Between a robot's roll joint and its wrist fork stands this link, 254 mm from face to face. Datum is the root face, on a steel flange with a Ø72 spigot 3 mm high, four M8 threads on Ø100 at 0°, 90°, 180° and 270°, 13 mm deep, and a 6 mm dowel hole at 45° on that circle. The fork's face has a Ø54 recess 3.5 mm deep, four M6 threads on Ø70 at the same angles, 14 mm deep, and a dowel hole at 45°. Screws must go in with both neighbours in place. A 9 mm cable bundle twists ±180° inside. The tool pulls with 300 N, 405 mm beyond the fork's face, and torque peaks at 98 N m. A fixed Ø122 collar ends 1 mm before the root and carries a zero notch at 270°. Limit 2.5 kg; 1,000 a year.

A hollow tapered tube is stiff for its weight and gives the cables their way. It is sand cast in A356 round one core that is held at both open ends, then milled at the ends. About 0.65 dm³ of metal weighs 1.7 kg; iron would weigh 4.7 and miss the limit.

The tube narrows from Ø80 to Ø61. Near the slim end the load makes 300 × 0.453 = 136 N m, which is about 8 MPa, so the walls of 7 to 9 mm follow from casting and stiffness.

Screws go in from the side. Four milled pockets at the root leave an 18 mm flange under the M8 heads; four at the tip leave 8 mm for M6, and thin the tube's wall to 6.2 mm where they end. Both sets then reach 12 mm into their threads.

A recess at the root and a Ø53.88 spigot at the tip centre the neighbours, and a dowel at each end sets the angle. A notch in the Ø120 rim reads against the collar's.

CAD program (FreeCAD, mm):

```python
"""Forearm."""

import math
import FreeCAD as App
import Part
from FreeCAD import Vector

CLEARANCE = {3: 3.4, 4: 4.5, 5: 5.5, 6: 6.6, 8: 9, 10: 11, 12: 13.5, 16: 18}  # ISO 273 medium
LEAD = 0.5  # lead-in chamfer of bores and spigots
MILLED_SLIP = 0.12
ZERO_MARK, ZERO_MARK_LENGTH = 2, 5  # the notch lines up with the collar's when the roll joint stands at zero


def polar(radius, angle, about=(0, 0)):
    return about[0] + radius * math.cos(math.radians(angle)), about[1] + radius * math.sin(math.radians(angle))


def circle(d, count, start=0, about=(0, 0)):
    return [polar(d / 2, start + 360 * k / count, about) for k in range(count)]


FOREARM = 700  # the elbow's axis to the wrist centre
ROLL = 90  # the zero notch's angle seen from the root, which is 270 seen from the tip
WAVE_4_FACE = 21
PILOT = 3  # height of the spigots that centre the forearm and its neighbours
ELBOW_NOSE = 193
COLLAR_FLOOR = 14
J4_SEAT = ELBOW_NOSE + COLLAR_FLOOR
J4_FLANGE_THICK = 13
J4_SPIGOT = 72
FOREARM_ROOT = J4_SEAT + WAVE_4_FACE + J4_FLANGE_THICK
FORK_NECK = 205  # from the wrist centre back to the forearm
FOREARM_LENGTH = FOREARM - FORK_NECK - FOREARM_ROOT
FOREARM_SIDE = [(0, 0), (60, 0), (60, 28, 24), (40, 60, 50), (30.5, 238, 9), (41, 247, 5), (41, FOREARM_LENGTH)]
FOREARM_ROOM = [(0, -30), (33, -30), (33, 60, 50), (22, 226, 40), (21, 290), (0, 290)]
ROOT_BOLTS, TIP_BOLTS, TIP_SPIGOT = circle(100, 4), circle(70, 4), 54
ROOT_GRIP, TIP_GRIP = 18, 8
LINK_DOWEL = (6, 12)
ROOT_DOWEL, TIP_DOWEL = [polar(50, 45)], [polar(35, 45)]  # they clock the forearm and the fork


def outline(points):
    """A closed face through (radius, z) points; a third number rounds that corner."""
    corners = [Vector(p[0], 0, p[1]) for p in points]
    ends = []
    arcs = []
    for i, point in enumerate(points):
        corner = corners[i]
        if len(point) < 3:
            ends.append((corner, corner))
            arcs.append(None)
            continue
        radius = point[2]
        back = (corners[i - 1] - corner).normalize()
        ahead = (corners[(i + 1) % len(corners)] - corner).normalize()
        half = back.getAngle(ahead) / 2
        reach = radius / math.tan(half)
        start, end = corner + back * reach, corner + ahead * reach
        middle = corner + (back + ahead).normalize() * (radius / math.sin(half) - radius)
        ends.append((start, end))
        arcs.append(Part.Arc(start, middle, end).toShape())
    edges = []
    for i, arc in enumerate(arcs):
        if arc:
            edges.append(arc)
        edges.append(Part.LineSegment(ends[i][1], ends[(i + 1) % len(ends)][0]).toShape())
    return Part.Face(Part.Wire(edges))


def spun(profile):
    """The solid that (radius, z) points sweep about the z axis."""
    return outline(profile).revolve(Vector(0, 0, 0), Vector(0, 0, 1), 360)


def pockets(floor, z, length, width, radius, height):
    """Four rounded pockets around the tube, with flat floors at this distance from its axis."""
    box = Part.makeBox(height, width, length, Vector(floor, -width / 2, z - length / 2))
    box = box.makeFillet(radius, [e for e in box.Edges if e.BoundBox.XLength > height / 2])
    return [box.rotated(Vector(0, 0, 0), Vector(0, 0, 1), angle) for angle in (0, 90, 180, 270)]


def drill(spots, d, depth, z):
    """Like holes that go up from z."""
    return [Part.makeCylinder(d / 2, depth, Vector(x, y, z)) for x, y in spots]


r = (TIP_SPIGOT - MILLED_SLIP) / 2
tip = FOREARM_LENGTH + PILOT
tube = spun(FOREARM_SIDE + [(r, FOREARM_LENGTH), (r, tip - LEAD), (r - LEAD, tip), (0, tip)])
tube = tube.cut(spun(FOREARM_ROOM))

r = J4_SPIGOT / 2
pilot = spun([(0, 0), (r + LEAD, 0), (r, LEAD), (r, PILOT + 0.1), (0, PILOT + 0.1)])
tube = tube.cut(pilot)

tube = tube.cut(pockets(42.5, ROOT_GRIP + 24, 48, 24, 5, 19)
                + pockets(29.5, FOREARM_LENGTH - TIP_GRIP - 20, 40, 21, 5, 13))

root_dowel_depth = LINK_DOWEL[1] / 2 + 0.5
tip_dowel_depth = LINK_DOWEL[1] / 2
tube = tube.cut(drill(ROOT_BOLTS, CLEARANCE[8], ROOT_GRIP, 0)
                + drill(TIP_BOLTS, CLEARANCE[6], TIP_GRIP, FOREARM_LENGTH - TIP_GRIP)
                + drill(ROOT_DOWEL, LINK_DOWEL[0], root_dowel_depth, 0)
                + drill(TIP_DOWEL, LINK_DOWEL[0], tip_dowel_depth, FOREARM_LENGTH - tip_dowel_depth)
                + drill([polar(FOREARM_SIDE[1][0], -ROLL)], ZERO_MARK, ZERO_MARK_LENGTH, 0))

result = tube.removeSplitter()
Part.show(result)
```
